The wheels of our tracked robot hang on swinging arms, eight per robot and 960 a year. You have the tube on which an arm pivots.

All positions run outward from the inner frame plate's face:
- The outer frame plate occupies 112 to 118. A fixed 25 mm pin joins both plates.
- Two flanged bronze bushes run on the pin: 30 mm outside, 20 long overall, with a flange 35 across and 2.5 thick. They press into your part from its ends.
- The arm is a 12 mm steel plate, from 10 to 22.
- A bought M6 elbow grease fitting reaches 49 outward from its thread's axis, and its tip must stand at 133. It swings with the arm in a slot through the outer plate, 31 long and 13 high, whose middle is 41.5 straight above the pin's axis.

The wheel pushes up with 3.3 kN at 81, and the spring presses on the arm with 5.9 kN at 51. The arm swings 25 degrees in mud and water. Leave about 1 mm of end play, as the inner plate may be rolled thick.

Between the plates there are 112 mm. Two bush flanges take 5 and the end play 1, so the tube is 106 long. It is turned from S355, which welds to the arm.

The inner end is 38 mm in diameter and the rest 40. That small shoulder stops against the arm's outer face and sets the tube's place along the pin for welding. It doesn't set the tube's turn, so the welding jig must: with the robot standing, the M6 thread leans back 7 degrees from upright, and the fitting then swings about equally to both sides of its slot's middle. The bore is 30 throughout, and is reamed after welding, because the heat draws it.

With the bushes at the ends, their centres are 91 mm apart. Even if wheel and spring loads simply added up, the outer bush would carry 5.2 kN, or 5,200 / (25 × 20) = 10 MPa.

The bore between the bushes is the grease room. An M6 thread through the 5 mm wall feeds it at 84, which puts the fitting's tip at 133 and clears the outer bush by almost 5 mm.

The model, in build123d:

```python
"""Arm hub. z runs outward from the robot's middle; the inner frame plate's face, from which the brief measures, is at z = 274."""

from collections import namedtuple
from math import radians, tan
from build123d import *

def oblong(x0, x1, y0, y1, r=0):
    return [(x0, y0, r), (x1, y0, r), (x1, y1, r), (x0, y1, r)]


RIGHT = (-1, 0, 0)
EDGE = 0.5  # lead-in on turned edges
PITCH = {3: 0.5, 4: 0.7, 5: 0.8, 6: 1, 8: 1.25, 10: 1.5, 12: 1.75, 16: 2}
TAP_DRILL = {3: 2.5, 4: 3.3, 5: 4.2, 6: 5, 8: 6.8, 10: 8.5, 12: 10.2, 16: 14}
HULL_X = 243
BOSS_H = 21
FRAME_X = HULL_X + BOSS_H
FRAME_T = 10
OUTER_X = 386
ARM_X = 284
ARM_T = 12
FRAME_FACE = FRAME_X + FRAME_T
ARM_HUB_D = 40
BUSH = (30, 20, 35, 2.5)
NIPPLE_X = 358
HUB_PLAY = (0.8, 0.2)  # to the inner frame, whose plate may be rolled over size, and to the outer
HUB_ENDS = (FRAME_FACE + BUSH[3] + HUB_PLAY[0], OUTER_X - BUSH[3] - HUB_PLAY[1])
Drilled = namedtuple("Drilled", "at along d depth tap tap_depth pitch sink ream", defaults=(0, 0, 0, 0, False))  # depth: of the full diameter
Turned = namedtuple("Turned", "outer inner grooves inner_grooves", defaults=((), (), ()))  # profiles (d, z); grooves (d, z0, z1)


def tapped(at, along, m, depth, pitch=0):
    return Drilled(tuple(at), tuple(along), m - pitch if pitch else TAP_DRILL[m], depth + 3 * (pitch or PITCH[m]), m, depth, pitch)


def steps(z, *lands, bore=False, edge=EDGE):
    """A turned profile from z up: each land is (d, to) or, as a cone, (d0, d1, to). Corners that stand out get a lead-in."""
    lands = [land if len(land) == 3 else (land[0], *land) for land in lands]
    out, points = -1 if bore else 1, []
    for k, (d0, d1, to) in enumerate(lands):
        before = out * (d0 - lands[k - 1][1]) if k else 9
        after = out * (d1 - lands[k + 1][0]) if k + 1 < len(lands) else 9
        room = d0 == d1 and to - z > 3 * edge > 0
        points += [(d0 - out * 2 * edge if before > 2 * edge + 1.7 else lands[k - 1][1], z), (d0, z + edge)] if room and before > 0 else [(d0, z)]
        points += [(d1, to - edge), (d1 - out * 2 * edge if after > 2 * edge + 1.7 else lands[k + 1][0], to)] if room and after > 0 else [(d1, to)]
        z = to
    return [p for k, p in enumerate(points) if not k or p != points[k - 1]]


def bores(z, *lands, edge=EDGE):
    return steps(z, *lands, bore=True, edge=edge)


def outline(corners):
    """A face through corners (x, y) or (x, y, radius)."""
    with BuildSketch() as face:
        Polygon(*[c[:2] for c in corners], align=None)
        for c in corners:
            if len(c) > 2 and c[2]:
                fillet(face.vertices().sort_by_distance((c[0], c[1], 0))[0], c[2])
    return face.sketch


def half_section(turned):
    """The face that a turned piece is revolved from."""
    outer, inner = turned.outer, list(turned.inner) or [(0, turned.outer[0][1]), (0, turned.outer[-1][1])]
    points = [(d / 2, z) for d, z in (*outer, *reversed(inner))]
    with BuildSketch(Plane.XZ) as face:
        Polygon(*[p for k, p in enumerate(points) if p != points[k - 1]], align=None)
        for d, z0, z1 in turned.grooves:
            add(outline(oblong(d / 2, max(outer)[0], z0, z1)), mode=Mode.SUBTRACT)
        for d, z0, z1 in turned.inner_grooves:
            add(outline(oblong(0, d / 2, z0, z1)), mode=Mode.SUBTRACT)
    return face.sketch


def drill(holes):
    """Drilled holes with their points; threads are plain at the major diameter."""
    for h in holes:
        mouth = [(h.sink, 0), (h.d, (h.sink - h.d) / 2)] if h.sink else [(h.tap, 0), (h.tap, h.tap_depth), (h.d, h.tap_depth)] if h.tap else [(h.d, 0)]
        point = [(h.d, h.depth), (0, h.depth + h.d / 2 / tan(radians(59)))]
        axis = Plane(h.at, z_dir=h.along)
        revolve(axis * half_section(Turned(mouth + point)), Axis(h.at, h.along), mode=Mode.SUBTRACT)


ARM_HUB = Turned(steps(HUB_ENDS[0], (ARM_HUB_D - 2, ARM_X + ARM_T), (ARM_HUB_D, HUB_ENDS[1])), bores(HUB_ENDS[0], (BUSH[0], HUB_ENDS[1])))
NIPPLE_HOLE = tapped((ARM_HUB_D / 2, 0, NIPPLE_X), RIGHT, 6, 9)

with BuildPart() as hub:
    revolve(half_section(ARM_HUB), Axis.Z)
    drill([NIPPLE_HOLE])

result = hub.part
```
